Operators carry a 3.4 kg feeder by its rear panel, push it onto a table and pull it off again. They need something to hold.

Datum: the panel's face. The panel can hold your piece at two points, 90 mm apart one above the other. At each it may be sunk up to 10 mm, and an M3 screw from behind reaches 6 mm into it. Two knobs, 17 mm across and standing 18.5 mm out, sit in a column 14 mm to one side of these points. A gloved hand must fit without turning them, and what you design should shield them from knocks.

Loads at the middle of the grip: 200 N straight back, 100 N sideways. Reach at most 60 mm from the face. It is handled all day; 300 a year.

A rod bent to a U needs no tooling beyond the bender. The grip's axis stands 53 mm out, which leaves 50 mm behind it, 32 mm clear of the knobs. Between the legs there are 85 mm for the hand. The bends have an 8 mm radius.

The pull sets the diameter. Taken as a bar on two supports, the grip sees at most 200 × 90 / 4 = 4,500 N mm. A 5 mm rod has 12.3 mm³, so 367 MPa; a 4 mm rod would see over 700. Steel C45, quenched and tempered, yields near 490 MPa.

Sideways, each leg takes 50 N × 53 mm at the panel's face. The M3 thread just reaches that section and leaves 10.7 mm³: 248 MPa. The legs run the full 10 mm into the panel, so the panel's seats take this bending and the screws only pull.

The rod is polished and chromed for handling.

The part in OpenSCAD (millimetres):

```openscad
// Handle.

$fn = 96;

LONG_M3 = [3, 10.5];
PITCH = 0.5;  // of M3
HANDLE_D = 5;
HANDLE_SPAN = 90;
HANDLE_REACH = 53;
HANDLE_R = 8;  // the tightest bend that the rod takes
HANDLE_IN = 10;
HANDLE_CHAMFER = 0.3;
HANDLE_ENDS = [for (y = [0, HANDLE_SPAN]) [0, y, -HANDLE_IN]];
eps = 0.01;

module bore(places, d, depth) {
    for (p = places)
        translate(p - [0, 0, eps])
            cylinder(d = d, h = depth + eps);
}

// Blind threads, drilled three pitches deeper.
module tap(places, d, depth) {
    bore(places, d, depth);
    bore(places, d - PITCH, depth + 3 * PITCH);
}

// One straight leg, chamfered at its foot.
module leg() {
    r = HANDLE_D / 2;
    h = HANDLE_IN + HANDLE_REACH - HANDLE_R + eps;
    rotate_extrude()
        polygon([
            [0, 0],
            [r - HANDLE_CHAMFER, 0],
            [r, HANDLE_CHAMFER],
            [r, h],
            [0, h]
        ]);
}

// A quarter turn about the origin, from +x to +y.
module bend() {
    rotate_extrude(angle = 90)
        translate([HANDLE_R, 0])
            circle(d = HANDLE_D);
}

module rod() {
    for (p = HANDLE_ENDS)
        translate(p)
            leg();

    translate([0, HANDLE_R - eps, HANDLE_REACH])
        rotate([-90, 0, 0])
            cylinder(d = HANDLE_D, h = HANDLE_SPAN - 2 * HANDLE_R + 2 * eps);

    rotate([90, 0, 90]) {
        translate([HANDLE_R, HANDLE_REACH - HANDLE_R, 0])
            rotate(90)
                bend();
        translate([HANDLE_SPAN - HANDLE_R, HANDLE_REACH - HANDLE_R, 0])
            bend();
    }
}

module handle() {
    difference() {
        rod();
        tap(HANDLE_ENDS, LONG_M3[0], LONG_M3[1]);
    }
}

handle();
```
